This fairing stands on a running robot's chest, takes in cooling air and carries a separate hood, bonded on at height 420 mm, whose camera window is 160 mm ahead of the body's middle. Heights count from the pelvis top. The chest's front is 90 mm ahead at height 115, 102 mm from 300 to 360, and 80 mm at 431. The chest is 218 mm wide at 300 and 206 mm at 360, with its front corners rounded to 22 mm there. Screws come forward through it at heights 185 and 335, 52 mm to each side; air slots 74 mm wide lie between heights 217 and 391. The only loads are wind, knocks and the hood's small weight. Fifty a year will stand in sun and rain.

Weight high on the chest is unwelcome and the loads are small, so I print a thin ASA shell with 1.7 mm walls, curved both ways for stiffness. It is 208 mm across at its widest, so it spans the air slots amply, and it reaches far enough forward to run into the hood. The back is open and trimmed to the chest's profile, with 0.1 mm to spare over the flat front up to height 399. Above that it is cut straight at 90 mm ahead, which leaves a gap that grows to 6.6 mm at the hood's seam, and down the sides the chest's corners round away and leave up to about 12 mm. Air and some rain get in there; the posts, not these edges, carry the shell. The top is cut flat at 420 mm, which gives the hood a bonding edge.

Air enters by a tapered recess down the front. Its floor is 3 mm thick and has thirteen slots, 4 mm high, set back from the surface where rain strikes less directly.

Four posts, 11 mm thick, run back to the chest. Their 2.3 mm holes take 2.9 mm tapping screws, so no inserts are needed and no screw shows.

CAD program (CadQuery, mm):

```python
"""Chest pod."""

import math
import cadquery as cq

TAPPING_PILOT = 2.3


def figure(points, r):
    """A polygon with its corners rounded."""
    return cq.Sketch().polygon([*points, points[0]]).vertices().fillet(r)


def section(x, y0, y1, z0, z1, n):
    """The outline across X at x. n: 2 an ellipse, 3 full, 6 nearly square."""
    y, z, edges = (y0 + y1) / 2, (z0 + z1) / 2, []
    for high in (z1 - z, z0 - z):
        turns = [k * math.pi / 400 for k in range(401)]
        rise = [math.sin(t) ** (2 / n) if 0 < k < 400 else 0 for k, t in enumerate(turns)]
        fine = [cq.Vector(x, y + (y1 - y) * math.copysign(abs(math.cos(t)) ** (2 / n), math.cos(t)), z + high * r) for t, r in zip(turns, rise)]
        run = [0]
        for a, b in zip(fine, fine[1:]):
            run.append(run[-1] + (b - a).Length)
        spots = [(sum(d <= s for d in run) - 1, s) for s in [run[-1] * k / 12 for k in range(1, 12)]]
        points = [fine[0], *(fine[i] + (fine[i + 1] - fine[i]) * ((s - run[i]) / (run[i + 1] - run[i])) for i, s in spots), fine[-1]]
        ways = [cq.Vector(0, 0, way * high).normalized() * (run[-1] / 12) for way in (1, -1)]
        edges.append(cq.Edge.makeSpline(points, tangents=ways, parameters=list(range(13)), scale=False))
    return cq.Wire.assembleEdges(edges)


def dome(row, depth):
    """Rows that close an end over that depth."""
    x, y0, y1, z0, z1, n = row
    y, z = (y0 + y1) / 2, (z0 + z1) / 2
    return [(x + depth * (1 - math.sqrt(1 - f * f)), y + (y0 - y) * f, y + (y1 - y) * f, z + (z0 - z) * f, z + (z1 - z) * f, n)
            for f in (0.2, 0.3, 0.4, 0.5, 0.6, 0.7, 0.8, 0.87, 0.93, 0.97, 0.99, 1)]


def even(rows):
    """Rows at even steps, on curves that pass through the given ones and never overshoot them."""
    steps = [math.hypot(b[0] - a[0], max(abs(v - u) for u, v in zip(a[1:5], b[1:5]))) for a, b in zip(rows, rows[1:])]
    rates = [[(v - u) / h for u, v in zip(a, b)] for a, b, h in zip(rows, rows[1:], steps)]
    slopes = [rates[0], *([2 * p * q / (p + q) if p * q > 0 else 0 for p, q in zip(a, b)] for a, b in zip(rates, rates[1:])), rates[-1]]
    out, count = [], min(max(round(sum(steps) / 15), 20), 40)
    for i in range(count):
        s, k = i * sum(steps) / (count - 1), 0
        while k < len(steps) - 1 and s > steps[k]:
            s, k = s - steps[k], k + 1
        t, h = s / steps[k], steps[k]
        out.append([(1 + 2 * t) * (1 - t) ** 2 * a + t * (1 - t) ** 2 * h * p + t * t * (3 - 2 * t) * b + t * t * (t - 1) * h * q
                    for a, b, p, q in zip(rows[k], rows[k + 1], slopes[k], slopes[k + 1])])
    return out


def sculpted(rows, start, end, at):
    """A smooth solid along X through rows (x, y0, y1, z0, z1, n); start and end are the depths of its domed ends."""
    rows = dome(rows[0], start) + rows[1:-1] + dome(rows[-1], -end)[::-1]
    return cq.Solid.makeLoft([section(*r).moved(cq.Location(at)) for r in even(rows)])


UPWARD = cq.Plane((0, 0, 0), (0, 0, 1), (0, 1, 0))  # rows read (z, x0, x1, y0, y1, n)
BAY_HEIGHT = 107
SHELF_T = 8
SHELF = BAY_HEIGHT + SHELF_T
DECK = 420
DECK_T = 8
DECK_TOP = DECK + DECK_T
SHELL_TOP = DECK_TOP + 3
TORSO_ROWS = [(SHELF + 0.5, -90, 90, 100, 7), (300, -96, 102, 109, 22), (360, -96, 102, 103, 22), (SHELL_TOP, -84, 80, 89, 16)]  # z, rear, front, half width, corner
POD_ROWS = [(128, 60, 172, -92, 92, 3.4), (190, 50, 188, -101, 101, 3.8), (300, 50, 194, -104, 104, 3.8), (400, 58, 184, -96, 96, 3.4), (492, 72, 168, -82, 82, 3)]
POD_WALL, POD_ENDS = 1.7, (30, 50)
HOOD_SEAM = 420  # the pod is printed in two lengths and bonded here
POD_SCREWS = [(x, y, z) for x, z in ((89, 185), (96, 335)) for y in (-52, 52)]


def pod_body(wall=0.0):
    rows = [(z, x0 + wall, x1 - wall, y0 + wall, y1 - wall, n) for z, x0, x1, y0, y1, n in POD_ROWS]
    rows[0], rows[-1] = (rows[0][0] + wall, *rows[0][1:]), (rows[-1][0] - wall, *rows[-1][1:])
    return cq.Workplane(obj=sculpted(rows, POD_ENDS[0] - wall, POD_ENDS[1] - wall, UPWARD))


def pod_room():
    scoop_wall = figure([(-20, 190), (20, 190), (32, 440), (-32, 440)], 12)
    room = pod_body(POD_WALL).cut(cq.Workplane("YZ", origin=(172, 0, 0)).placeSketch(scoop_wall).extrude(48))
    for place in POD_SCREWS:
        room = room.cut(cq.Workplane("YZ", origin=place).circle(11 / 2).extrude(130))
    return room


def pod_shell():
    torso = (
        cq.Workplane("XZ")
        .polyline([(0, SHELF), *[(front + 0.1, z) for z, _, front, *_ in TORSO_ROWS], (0, SHELL_TOP)])
        .close()
        .extrude(120, both=True)
    )
    behind = cq.Workplane("XY", origin=(0, 0, SHELF)).box(90, 240, SHELL_TOP + 0.2 - SHELF, centered=(False, True, False))
    # the air scoop
    scoop = cq.Workplane("YZ", origin=(175, 0, 0)).placeSketch(figure([(-17, 193), (17, 193), (28, 415), (-28, 415)], 9)).extrude(45)
    slots = (
        cq.Workplane("YZ", origin=(170, 0, 0))
        .pushPoints([(0, z) for z in range(215, 396, 15)])
        .slot2D(22 + 4, 4)
        .extrude(10)
    )
    shell = pod_body().cut(pod_room()).cut(torso).cut(behind).cut(scoop).cut(slots)
    for place in POD_SCREWS:
        shell = shell.cut(cq.Workplane("YZ", origin=place).circle(TAPPING_PILOT / 2).extrude(20))
    return shell


hood = cq.Workplane("XY", origin=(0, 0, HOOD_SEAM)).box(500, 300, 100, centered=(True, True, False))

result = pod_shell().cut(hood)
```
